A cleaning machine's water tank is lifted off to be filled and set back many times a day. Its outlet drops into a socket, and the joint between them must not drip.

Datum: the ledge at the bottom of the socket.

1. The socket is 8 mm deep, 17.8 mm across at the ledge and 18 mm at its mouth. The ledge's inner edge is 15.2 mm across.
2. The tank's nipple is 11.6 mm across at its tip and 12 mm at its root. When seated, its tip is 1 mm above the ledge, and the flange at its root is 10 mm above.
3. The tank is tilted by about 5° as it goes in.
4. Water stands up to 0.4 m above the joint, with detergent in it.
5. The part must stay in the socket when the tank is lifted.
6. 12,000 a year.

The nipple enters crooked and leaves often, so the seal is a thick, soft sleeve that can give sideways. EPDM suits water and detergent, and the plain ring presses in an open-and-shut mould.

Outside it is 18.2 mm across, 0.2 to 0.4 mm over the socket, so it grips there. The bore is 10.8 mm. The nipple stretches it by 0.8 to 1.2 mm, ample for a head of 0.4 m, which is only 4 kPa. The 3.7 mm wall lets the nipple rock without opening a gap.

It is 10 mm high, so it stands 2 mm out of the socket and just meets the tank's flange, a second barrier to drips. The upper edge of the bore is bevelled 1.2 mm, out to 13.2 mm, which catches the 11.6 mm tip when the tank arrives tilted or slightly aside.

CAD program (build123d, mm):

```python
"""Outlet seal."""

import math
from functools import cache
from build123d import *

def border(corners, inset=0.0):
    """The lines and arcs through corners (x, y) or (x, y, radius), moved inward by inset."""
    points = [Vector(c[0], c[1]) for c in corners]
    hand = math.copysign(1, sum(a.cross(b).Z for a, b in zip(points, points[1:] + points[:1])))
    runs = []
    for k, (corner, p) in enumerate(zip(corners, points)):
        before, after = (p - points[k - 1]).normalized(), (points[(k + 1) % len(points)] - p).normalized()
        inward = Vector(0, 0, hand).cross(before + after) / (1 + before.dot(after))
        p, turn = p + inward * inset, math.atan2(before.cross(after).Z, before.dot(after))
        if len(corner) < 3 or not corner[2]:
            runs.append([p])
            continue
        r = max(corner[2] - inset * math.copysign(1, turn * hand), 0.3)
        leg, rise = r * math.tan(abs(turn) / 2), r / math.cos(turn / 2) - r
        runs.append([p - before * leg, p + (after - before).normalized() * rise, p + after * leg])
    edges = []
    for run, following in zip(runs, runs[1:] + runs[:1]):
        if len(run) == 3:
            edges.append(Edge.make_three_point_arc(*run))
        if (following[0] - run[-1]).length > 1e-6:
            edges.append(Edge.make_line(run[-1], following[0]))
    return edges


def outline(corners, inset=0.0):
    return Wire(border(corners, inset))


def level(on, depth):
    """The sketch plane square to "x" (y, z), "y" (x, z) or "z" (x, y), at that depth."""
    return {"x": Plane.YZ.offset(depth), "y": Plane.XZ.offset(-depth), "z": Plane.XY.offset(depth)}[on].location


def turned(profile, at=(0, 0), on="z", sweep=360):
    """A profile of (radius, depth) corners, revolved about the axis through at."""
    flip = -1 if on == "y" else 1
    section = Face(Plane.XZ.location * outline([(p[0], flip * p[1], *p[2:]) for p in profile]))
    return Solid.revolve(section, sweep, Axis.Z).moved(level(on, 0) * Pos(*at))


def pad(*solids):
    add(list(solids))


def cut(*solids):
    add(list(solids), mode=Mode.SUBTRACT)


def lathe(*profiles):
    """A piece that is one revolved profile, less any further ones."""
    with BuildPart() as piece:
        pad(turned(profiles[0]))
        for hollow in profiles[1:]:
            cut(turned(hollow))
    return piece.part


@cache
def make_outlet_seal():
    """The rubber cup in which the solution tank's outlet rocks."""
    return lathe([(5.4, 0), (9.1, 0), (9.1, 10), (6.6, 10), (5.4, 9)])


result = make_outlet_seal()
```
